A robot's battery hatch is opened at every pack change, often in rain, and is hosed afterwards. It needs a seal that survives this and stays on the hatch.

The hatch is a flat plate, 202 × 350 mm with 6 mm corners. It closes an opening of 167 × 316 mm with 5 mm corners; both share one centre, our datum. Six M5 screws, captive in the hatch, at ±93 mm along the short side and −150, 0 and 150 along the long side pull it up to a joint of 0.8 mm. Eight fixed screw heads, 7.6 mm wide and 2.2 mm high, stand through the joint into 9 mm holes in the 3 mm plate, at (±93, ±75), (−47, ±168) and (48, ±168).

The hull must meet IP65. We build 40 robots a year.

The seal has to be one closed line between the opening and every screw. A one-piece frame over the whole margin gives that: about 17 mm wide, with no joints at the corners.

The material is 1 mm EPDM sheet, which stands water and weather. In the 0.8 mm joint it is squeezed by a fifth. The screws stand up to 186 mm apart, so the plate may bow between them, and the seal there is to be tested with a hose.

The hatch screws get 5.5 mm holes and keep the frame in line, but they don't hold it: on the open hatch a loose frame can slip off over their 5 mm threads. Its whole hatch side is therefore glued to the plate with a waterproof contact adhesive made for EPDM, kept off the screws so that they still turn. A worn frame has to be scraped off. The fixed heads get 9 mm holes, so that the rubber lies flat round them instead of riding up. Even at these larger holes at least 5 mm of unbroken rubber remains towards the opening, so water that comes in along a screw stays outside the seal.

The frame is cut by laser from sheet, which needs no die at 40 a year.

The model, in CadQuery:

```python
"""Hatch gasket, drawn at its free thickness and in its place in the robot.

The centre of hatch and opening lies at x = 47, y = 0, and the long side runs along y.
The upper face, at z = 74, lies against the hull; the hatch comes from below.
The whole lower face is glued to the hatch.
"""

import cadquery as cq


def grid(us, vs):
    return [(u, v) for u in us for v in vs]


CLEAR = {3: 3.4, 4: 4.5, 5: 5.5, 6: 6.6, 8: 9, 10: 11, 16: 16.5, 20: 20.5}
GASKET = 1
HULL_SIDE = 172
HULL_INSIDE = 164
DECK_EDGE = 175
BELLY = 74
SIDE_MIDDLE = (HULL_SIDE + HULL_INSIDE) / 2
PAN_SCREW_X = (-295, -195, -95, 0, 95, 195, 295)
BULKHEAD_X = (-46, 140)
BULKHEAD_FOOT_Y = (-75, 75)
HATCH_X = (BULKHEAD_X[0] - 8, BULKHEAD_X[1] + 8)
HATCH_SCREW_Y = (-150, 0, 150)
HATCHWAY = (BULKHEAD_X[0] + 9.5, BULKHEAD_X[1] - 9.5, -158, 158, 5)  # the battery drops out through it
SIDE_SCREWS = grid(PAN_SCREW_X, (-SIDE_MIDDLE, SIDE_MIDDLE))
HATCH_SCREWS = grid(BULKHEAD_X, HATCH_SCREW_Y)  # captive
HATCH_RELIEFS = [(x, y) for x, y in SIDE_SCREWS if HATCH_X[0] < x < HATCH_X[1]] + grid(BULKHEAD_X, BULKHEAD_FOOT_Y)  # these screws stay when the hatch comes off


def rect(u0, u1, v0, v1, radius):
    """A plate as thick as the gasket, its upper face at the belly, with rounded corners."""
    return (
        cq.Workplane("XY", origin=((u0 + u1) / 2, (v0 + v1) / 2, BELLY))
        .rect(u1 - u0, v1 - v0)
        .extrude(-GASKET)
        .edges("|Z")
        .fillet(radius)
    )


size = 5

result = (
    rect(*HATCH_X, -DECK_EDGE, DECK_EDGE, 6)
    .cut(rect(*HATCHWAY))
    .faces(">Z")
    .workplane(origin=(0, 0, BELLY))
    .pushPoints(HATCH_RELIEFS)
    .hole(9)
    .pushPoints(HATCH_SCREWS)
    .hole(CLEAR[size])
)
```
